- One of six equal struts that carry the moving platform of a parallel robot arm.
- Each end takes a bought ball-joint rod end with an M6 male thread. The thread starts 12 from the ball's centre and ends 42 from it. An M6 lock nut, 5.2 high, runs on it.
- The two ball centres must be 368 apart, and each strut must be adjustable so that all six match.
- Load: up to 300 N along the strut, push or pull. The ball joints pass no bending.
- Three thin cables are tied along one of them.
- The struts move quickly, so mass counts.
- We need 18 a year for an indoor robot.

With ball joints at both ends the strut sees only push and pull, so a plain round bar will do. I use half-inch 6061, 12.7 across. It leaves 3.3 mm of metal round an M6 thread, and the lathe has only to face, chamfer, drill and tap the ends.

Buckling is no concern: π² × 69,000 × 1,277 / 368² is 6.4 kN against 300 N. A tube would be lighter, but would need glued or pressed inserts for the threads. The solid bar weighs about 105 g.

The bar is 314 long, which puts each end 27 from its ball's centre. The lock nut fits in that space, and 15 mm of thread engages in a hole threaded 16 deep. Each turn of a rod end shifts the length by 1 mm, so the struts are matched on a gauge and then locked.

The model, in build123d:

```python
"""Rod."""

from functools import cache
from build123d import *

PITCH = {2: 0.4, 2.5: 0.45, 3: 0.5, 4: 0.7, 5: 0.8, 6: 1.0, 8: 1.25, 10: 1.5, 12: 1.0, 16: 1.5}  # M12 and M16 are the fine threads of panel fittings
LEAD_IN = 0.4
POST_THREAD_L = 16
ROD_L = 368
ROD_D = 12.7
ROD_END_REACH = 27
ROD_BAR = ROD_L - 2 * ROD_END_REACH
DOWN = Rot(180, 0, 0)
RISING, HANGING = (Align.CENTER, Align.CENTER, Align.MIN), (Align.CENTER, Align.CENTER, Align.MAX)


def holes(d, depth, places):
    """Holes that go in along each place's -z."""
    with Locations(*places):
        Cylinder(d / 2, depth, align=HANGING, mode=Mode.SUBTRACT)


def tapped(size, depth, places):
    """Blind threads, with the tap drill's hole running on under them."""
    holes(size, depth, places)
    holes(size - PITCH[size], depth + 2 * PITCH[size], places)


def post(d, length, thread):
    with BuildPart() as piece:
        Cylinder(d / 2, length, align=RISING)
        chamfer(piece.edges().filter_by(GeomType.CIRCLE), LEAD_IN)
        tapped(thread, POST_THREAD_L, [DOWN, Pos(0, 0, length)])
    return piece.part


@cache
def make_rod():
    return post(ROD_D, ROD_BAR, 6)


result = make_rod()
```
